Two of these pistons, 2,000 a year, turn the pinion of a swivel unit, each sliding 12.96 mm either side of centre (14.4 mm with the end stops fully out) in a greased 40 mm bore with 8 bar at either end. Measured from the piston's middle and axis, the pinion (module 1.5, 20°, pitch radius 16.5 mm) turns 28.5 mm to the side and loads the teeth with 2,000 N; at +33 mm sits a striker with a 25 mm head and a 14 × 8 mm shank, which a 21.5 mm stop sleeve must reach and hits with 2,600 N; a 14 mm magnet holder, gripped over 3.5 mm, seats 13.5 mm from the axis at mid-length, 32° round from the side opposite the teeth, and a 4 mm gauge pin enters at −33 mm, 10 mm off axis. The bore is widened, and open to the pinion, within 19 mm either side of its centre, and covers stand 68 mm from that centre.

Teeth, seals and striker share one body, turned from 42CrMo4 so that the cut rack can be induction-hardened. The rack's pitch line lies 28.5 − 16.5 = 12 mm from the axis, with eleven gaps over 52 mm.

Each head carries a split guide band and an O-ring. The bands start 33 mm from the middle, so at the normal stroke they stay 20 mm from the bore's centre, clear of the length widened for the pinion; with a stop fully out, only 0.4 mm of a band enters it. At 100 mm long, the piston stops at least 3.6 mm short of the covers.

A 28 mm pocket lets the stop sleeve in and leaves 2.85 mm under the seal groove. The same pocket at the other end saves weight and shows the gauge hole. A 13.5 mm core lightens the middle; with the striker's seat, it leaves at least 3.1 mm below the tooth roots. The O-rings have only 10% squeeze, to keep drag low.

The model, in CadQuery:

```python
"""Rack piston."""

from math import pi, radians, tan
import cadquery as cq

BORE, BORE_OFF = 40, 28.5  # H8, honed to Ra 0.4
MODULE = 1.5
TEETH = 22
PRESSURE_ANGLE = 20
BACKLASH = 0.04
RACK_GAPS = 11
PITCH_R = MODULE * TEETH / 2
RACK_LINE, RACK_PITCH = BORE_OFF - PITCH_R, pi * MODULE
PISTON_L, PISTON_D, WAIST_D, WAIST_L = 100, 39.4, 34, 62
POCKET_D, POCKET_FLOOR, CORE_D, CORE_END = 28, 33, 14, -26
BAND_AT = 33
BAND_W = 5.6
BAND_T = 1.5
BAND_PLAY = 0.2
PISTON_SEAL, PISTON_SEAL_AT, PISTON_SQUEEZE = (33.5, 3.5), 44, 0.1  # a light squeeze, for low drag
CLOCK_D, CLOCK_AT, CLOCK_DEPTH = 4, 10, 5  # takes the pin of the timing gauge, which holds the rack square to the pinion
INSERT_SHANK = 8
CORE_DRILL, CORE_SEAT = CORE_D - 0.5, INSERT_SHANK + 2
CARRIER_D = 14
CARRIER_SEAT = 3.5
MAGNET_AIM = 32


def half_section(points):
    """A closed (r, z) outline, to be revolved about z."""
    return cq.Workplane("XZ").polyline(points).close()


def point_length(d):
    return d / 2 / tan(radians(59))


def stepped_hole(*steps, mouth=0, point=True):
    """The room of a hole that goes down from z = 0 in steps of (diameter, depth)."""
    r = steps[0][0] / 2
    outline, top = [(0, 0)] + ([(r + mouth, 0)] if mouth else []), mouth
    for d, depth in steps:
        outline += [(d / 2, -top), (d / 2, -depth)]
        top = depth
    outline.append((0, -top - point * point_length(steps[-1][0])))
    return half_section(outline).revolve(360, (0, 0), (0, 1))


def gland(seal, face_d):
    """Floor diameter and width of the groove for an O-ring that seals on face_d."""
    bore, cord = seal
    return round(2 * (bore + cord) - face_d, 2), {1: 1.3, 1.5: 2, 2: 2.65, 3.5: 4.6}[cord]


def groove(rim_d, floor_d, width, at):
    """The four (r, z) corners of a groove, z rising."""
    return [(rim_d / 2, at - width / 2), (floor_d / 2, at - width / 2), (floor_d / 2, at + width / 2), (rim_d / 2, at + width / 2)]


def piston_outline():
    """The turned outside of one half as (r, z), from the waist to the end."""
    r, end = PISTON_D / 2, PISTON_L / 2
    return [(WAIST_D / 2, WAIST_L / 2), (r - 0.5, WAIST_L / 2), (r, WAIST_L / 2 + 0.5), (r, end - 1.5), (r - 0.6, end)]


def piston_grooves():
    """Floor diameter, width and middle of the grooves in a head."""
    return [(BORE - BAND_PLAY - 2 * BAND_T, BAND_W + 0.2, BAND_AT + BAND_W / 2), (BORE - 2 * PISTON_SEAL[1] * (1 - PISTON_SQUEEZE), gland(PISTON_SEAL, BORE)[1], PISTON_SEAL_AT)]


half, end, lean = piston_outline(), PISTON_L / 2, tan(radians(PRESSURE_ANGLE))
tip, root, gap = RACK_LINE + MODULE, RACK_LINE - 1.25 * MODULE, RACK_PITCH / 4 + BACKLASH / 2

piston = half_section([(0, -end), *[(r, -z) for r, z in half[::-1]], *half, (0, end)]).revolve(360, (0, 0), (0, 1))
for floor, width, at in piston_grooves():
    for s in (1, -1):
        piston = piston.cut(half_section(groove(BORE, floor, width, s * at)).revolve(360, (0, 0), (0, 1)))

pocket = stepped_hole((POCKET_D, end - POCKET_FLOOR), mouth=0.5, point=False).translate((0, 0, end))
core = stepped_hole((CORE_D, CORE_SEAT), (CORE_DRILL, POCKET_FLOOR - CORE_END), mouth=0.5).translate((0, 0, POCKET_FLOOR))
clock = stepped_hole((CLOCK_D, CLOCK_DEPTH)).mirror("XY").translate((-CLOCK_AT, 0, -POCKET_FLOOR))
piston = piston.cut(pocket).cut(pocket.mirror("XY")).cut(core).cut(clock)

# Rack
piston = piston.cut(cq.Workplane().box(BORE, BORE, WAIST_L, centered=(False, True, True)).translate((tip, 0, 0)))
tooth_gap = [(x, s * (gap + (x - RACK_LINE) * lean)) for x, s in ((root, -1), (tip, -1), (tip, 1), (root, 1))]
gaps = cq.Sketch().rarray(1, RACK_PITCH, 1, RACK_GAPS).polygon([*tooth_gap, tooth_gap[0]])
piston = piston.cut(cq.Workplane("XZ").placeSketch(gaps).extrude(BORE / 2, both=True))

# Seat of the magnet carrier, behind the rack
seat = (
    stepped_hole((CARRIER_D, CARRIER_SEAT), point=False)
    .translate((0, 0, WAIST_D / 2))
    .rotate((0, 0, 0), (0, 1, 0), -90)
    .rotate((0, 0, 0), (0, 0, 1), MAGNET_AIM)
)
result = piston.cut(seat)
```
